Two joints of a robot arm each have a frameless motor, and both need the same housing: 3,000 a year. Take z = 0 at the face it stands on, in mm.

- That face has a spigot 74 across and 3 high, and eight M3 threads on an 83 circle, the first at 22.5°.
- The stator is 70 across and 18 or 10 long, and starts at z = 18. Its windings, 66 across, stand out 5 at both ends. Peak torque is 3.6 N m.
- The rotor runs inside with an air gap of 0.6.
- A cap closes the top: its 70 spigot reaches from z = 61 down to 53.5, with M3 threads in its side at z = 57, at 0, 120 and 240°. Its rim is 76.5 across.

The finished drive is lowered through a 90 bore. It works indoors, and the motor's heat has to get out.

Everything here is round and must share one axis, or the 0.6 mm air gap closes on one side. So it is turned, from 6061-T6 tube, which also leads the heat away.

The flange is 89.5 mm across, to pass the 90 bore, and 6 thick. The barrel is 76.5 outside: that matches the cap and leaves 0.5 mm beside the 5.5 mm heads of M3 screws on the 83 circle.

Inside, a recess of 74 × 3.5 takes the spigot, so the flange seats before the spigot bottoms. A throat of 67.5 clears the windings and ends in a shoulder at z = 18, on which the stator stands. Above it the bore is 70.05, a glue gap of 0.05 on the diameter. The peak torque loads the longer stator's bond with 3,600 / 35 / (π × 70 × 18) = 0.03 MPa, so it needs no key. Three 3.4 mm holes at z = 57 take the cap's screws.

The model, in build123d:

```python
"""Motor housing."""

import math
from build123d import *

CLEAR = {3: 3.4, 4: 4.5, 5: 5.5, 10: 12}
EDGE = 0.5
BOND = 0.05  # glue gap on a diameter
MOTOR_PILOT, MOTOR_PILOT_H = 74, 3
HOUSING_FLANGE, HOUSING_FLANGE_T, HOUSING_PCD, HOUSING_SCREWS = 89.5, 6, 83, 8
HOUSING_D, HOUSING_H, HOUSING_THROAT = 76.5, 61, 67.5
STATOR_D = 70
STATOR_Z = 18
CAP_SCREW_Z, CAP_SCREW_ANGLES = 57, (0, 120, 240)
UP = (Align.CENTER, Align.CENTER, Align.MIN)


def polar(r, angle):
    return r * math.cos(math.radians(angle)), r * math.sin(math.radians(angle))


def ring(pcd, count, start=0):
    return [polar(pcd / 2, start + k * 360 / count) for k in range(count)]


def radial(r, z, angle, x=0):
    """A place on a round wall, with +Z pointing outward."""
    return Pos(x, 0, z) * Rot(0, 0, angle) * Pos(r, 0, 0) * Rot(0, 90, 0)


HOUSING_RING = ring(HOUSING_PCD, HOUSING_SCREWS, 22.5)


def rod(d, z0, z1, mode=Mode.ADD):
    with Locations((0, 0, min(z0, z1))):
        Cylinder(d / 2, abs(z1 - z0), align=UP, mode=mode)


def bore(d, z0, z1):
    rod(d, z0, z1, Mode.SUBTRACT)


def stepped(z, steps, inside=False):
    """The outline (r, z) of turned steps (diameter, end) that start at z, with a chamfer on every outer corner."""
    out, points = -EDGE if inside else EDGE, []
    for k, (d, end) in enumerate(steps):
        proud = [not 0 <= j < len(steps) or (d - steps[j][0]) * out > 4 * EDGE**2 for j in (k - 1, k + 1)]
        points += [(d / 2 - out, z), (d / 2, z + EDGE)] if proud[0] else [(d / 2, z)]
        points += [(d / 2, end - EDGE), (d / 2 - out, end)] if proud[1] else [(d / 2, end)]
        z = end
    return points


def outlines(z, outside, inside):
    return stepped(z, outside), stepped(z, inside, True)


def turned(outside, inside):
    """The half section between two outlines, to be revolved about Z."""
    return Plane.XZ * Face(Wire.make_polygon(outside + inside[::-1]))


HOUSING_LINES = outlines(0, [(HOUSING_FLANGE, HOUSING_FLANGE_T), (HOUSING_D, HOUSING_H)], [(MOTOR_PILOT, MOTOR_PILOT_H + 0.5), (HOUSING_THROAT, STATOR_Z), (STATOR_D + BOND, HOUSING_H)])
CAP_HOLES = [radial(HOUSING_D / 2, CAP_SCREW_Z, angle) for angle in CAP_SCREW_ANGLES]

with BuildPart() as housing:
    revolve(turned(*HOUSING_LINES), Axis.Z)
    with Locations(*HOUSING_RING):
        bore(CLEAR[3], 0, HOUSING_FLANGE_T)
    with Locations(*CAP_HOLES):
        bore(CLEAR[3], -5, 0)

result = housing.part
```
